A pipette's piston rod slides through a fixed O-ring inside the tip cone. This small ring passes a spring's force to the O-ring and keeps it on its seat while the rod moves. Levels are in mm above that seat.
- O-ring: cord 1.2, on the Ø1.785 rod; its upper side is at 1.34.
- Cone: bore of Ø3.8 at the seat, widening 0.018 per mm.
- Seal spring: Ø3.6 outside, wire 0.4, free length 42, 0.24 N/mm. Its upper end is fixed at 36.
- Rod: polished steel, must not be scratched. At assembly it comes down blind through the spring, with its end tapered to Ø1.1.
- Silicone grease is present. The ring comes off with the cone, which is cleaned in steam at 121 °C.
- We need 50,000 a year.

The ring has to press evenly on rubber without touching the rod hard. I mould it in acetal, which is softer than the polished steel and melts well above 121 °C.

It is Ø3.6 outside and Ø1.99 inside, so it has about 0.1 mm a side in the cone and on the rod. Those gaps are small against the 1.2 mm cord, which cannot squeeze into them. The lower face is flat and covers 7.1 mm².

At 3 mm long, the ring can tilt by only about 0.25 / 3, or 5°, in the bore. It leaves the spring 36 − 1.34 − 3 = 31.7 mm, so the force is 0.24 × 10.3 = 2.5 N, or 0.35 MPa on the O-ring.

The upper end opens into a funnel of Ø2.8, 0.7 mm deep. It catches the rod's tapered end even when the ring sits to one side, and the rim that remains is as wide as the spring's wire.

CAD program (build123d, mm):

```python
"""Press ring. z = 0 is its lower face, 1.34 above the O-ring's seat; the funnel is at the top."""

from build123d import *

PLAY = 0.1
ROD_D = 1.785
SEAL_BORE = 3.8
PRESS_RING_L = 3


def turned(*points):
    """A solid of revolution about z, from (radius, height) points; a third number rounds that corner."""
    half = Face(Wire.make_polygon([(r, 0, z) for r, z, *_ in points]))
    for r, z, corner in (point for point in points if len(point) == 3):
        half = half.fillet_2d(corner, half.vertices().sort_by_distance((r, 0, z))[:1])
    return Solid.revolve(half, 360, Axis.Z)


bore, r = ROD_D / 2 + PLAY, SEAL_BORE / 2 - PLAY
with BuildPart() as ring:
    add(turned((bore, 0), (r, 0), (r, PRESS_RING_L), (bore + 0.4, PRESS_RING_L), (bore, PRESS_RING_L - 0.7)))

result = ring.part
```
